Two cranks, one at each end of this shaft, move the legs of a walking toy. They must stand exactly half a turn apart.

From the toy's middle, the frame plates' faces are at 6.0 and 6.5 mm on both sides, with 2.6 mm holes in which the shaft runs at up to about 80 rpm with a drop of oil. The cranks are 3.15 mm thick and will be bored to suit your ends; each must stop 0.15 mm outside its plate. A pinion is fixed to the shaft from 2.25 to 5.8 mm right of the middle.

The drive puts in 20 N·mm. A push on a foot can load a crank with 30 N, in line with its throw, 10.1 mm from the middle. The left plate is lowered over the shaft's end in assembly. We use 200,000 a year.

Half a turn between the cranks should come from the shaft and not from the fitter. So each end of a plain 2.5 mm wire gets a flat, 0.6 mm from the axis, and the two flats face opposite ways. They start 6.65 mm from the middle, and the step that is left there stops the crank 0.15 mm outside the plate. One shape thus sets both angle and end play.

The D-shaped end is the weakest place. The 30 N acts 3.45 mm outside the step, and 30 × 3.45/0.91 mm³ gives 114 MPa, which C10C bears easily.

The shaft is cut from wire on a header, 19.6 mm long with tapered ends that find the plate's hole. It is case-hardened, because it runs in bare sheet steel. Any knurl for the pinion stays inside the pinion, so no rough surface passes a bearing.

The model, in CadQuery:

```python
"""Crankshaft. Case-hardened, and knurled only inside the pinion. Two opposed flats set the cranks half a turn apart, and end in the shoulders that stop them."""

import cadquery as cq

CRANKSHAFT_D = 2.5
CRANK_FLAT = 0.6
END_PLAY = 0.15
CRANK_T = 3.15
PLATE_T, PLATE_IN = 0.5, 6
PLATE_OUT = PLATE_IN + PLATE_T
CRANK_IN = PLATE_OUT + END_PLAY
CRANK_OUT = CRANK_IN + CRANK_T
CHAMFER = 0.3
CHAMFER_ALONG = 0.5

radius = CRANKSHAFT_D / 2

shaft = (
    cq.Workplane("XZ")
    .polyline(
        [
            (0, -CRANK_OUT),
            (radius - CHAMFER, -CRANK_OUT),
            (radius, -CRANK_OUT + CHAMFER_ALONG),
            (radius, CRANK_OUT - CHAMFER_ALONG),
            (radius - CHAMFER, CRANK_OUT),
            (0, CRANK_OUT),
        ]
    )
    .close()
    .revolve(360, (0, 0, 0), (0, 1, 0))
)

flat = cq.Workplane("XY", origin=(CRANK_FLAT, 0, CRANK_IN)).box(
    CRANKSHAFT_D, CRANKSHAFT_D, 2 * CRANK_T, centered=(False, True, False)
)

result = shaft.cut(flat).cut(flat.rotate((0, 0, 0), (0, 1, 0), 180))
```
